- Seals one small oval piston against air at up to 6 bar, always from the same side.
- Bore: 12.3 x 6.3, anodised aluminium, greased.
- Groove in the piston: floor 8.0 x 2.0, width 2.6, concentric with the bore.
- Fitting: goes over a flange of 12.0 x 6.0 into the groove, then air side first through a bore mouth of 12.7 x 6.7.
- Motion: strokes of 1.9 mm, 2.25 at most, for 3 million cycles.
- Drag: about 2 N at most, as a weak spring returns the piston with 3 N.
- 60 °C, with oil mist and release agent.
- Two in each gripper, 3,000 a year.

Pressure comes from one side only, so a lip ring suits: air spreads the lips, and the squeeze at rest can stay small. Nitrile rubber stands the oil and the heat.

The outer lip stands 0.15 mm into the bore and the inner one 0.2 mm into the groove floor. The sliding lip has the lighter squeeze to keep drag down. Free, the ring measures 12.6 x 6.6 outside, so it just passes the bore's mouth. Behind the sealing edge the lip falls away to a heel 1.9 thick, and only a narrow band rubs. The ring is 2.3 long, with a valley 1.5 deep between the lips.

The mould parts at the lips' end faces. Each lip is bevelled there, so its sealing edge lies 0.45 behind the flash.

The weak point is fitting. The inner edge is 17 mm round and the flange 31 mm, so the ring stretches to 1.8 times its length. That needs a trial.

CAD program (CadQuery, mm):

```python
"""Lip seal. The lips stand on z = 0 and face the air."""

import cadquery as cq

BORE_L = 12.3
BORE_H = 6.3
GROOVE_DEPTH = 2.15  # from the bore's wall
SEAL_W, SEAL_HEEL, SEAL_VALLEY = 2.3, 1.9, 0.3
LIP_T, LIP_L, LIP_BACK = 0.9, 1.5, 0.9  # the lips flare from LIP_BACK on, so that only a narrow band rubs
LIP_BEVEL, LIP_EDGE = 0.25, 0.45  # each lip is bevelled at its end, so that its sealing edge lies LIP_EDGE behind the end face
BORE_SQUEEZE, GROOVE_SQUEEZE = 0.15, 0.2  # the sliding lip is the lighter one, so that the spring brings the piston back

outer, inner, heel = GROOVE_DEPTH / 2 + BORE_SQUEEZE, -GROOVE_DEPTH / 2 - GROOVE_SQUEEZE, SEAL_HEEL / 2
middle = (BORE_H - GROOVE_DEPTH) / 2
end = (BORE_L - BORE_H) / 2
profile = [(middle + y, z) for y, z in (
    (outer - LIP_T, 0), (outer - LIP_BEVEL, 0), (outer, LIP_EDGE), (heel, LIP_BACK), (heel, SEAL_W),
    (-heel, SEAL_W), (-heel, LIP_BACK), (inner, LIP_EDGE), (inner + LIP_BEVEL, 0), (inner + LIP_T, 0),
    (-SEAL_VALLEY / 2, LIP_L), (SEAL_VALLEY / 2, LIP_L))]

# one straight side and the round end that follows it, then the same again half a turn on
straight = cq.Workplane("YZ").polyline(profile).close().extrude(end, both=True)
bend = (
    cq.Workplane("YZ", origin=(end, 0, 0))
    .polyline(profile).close()
    .revolve(180, (0, 0, 0), (0, -1, 0))
)
half = straight.union(bend)
seal = half.union(half.rotate((0, 0, 0), (0, 0, 1), 180))

result = seal
```
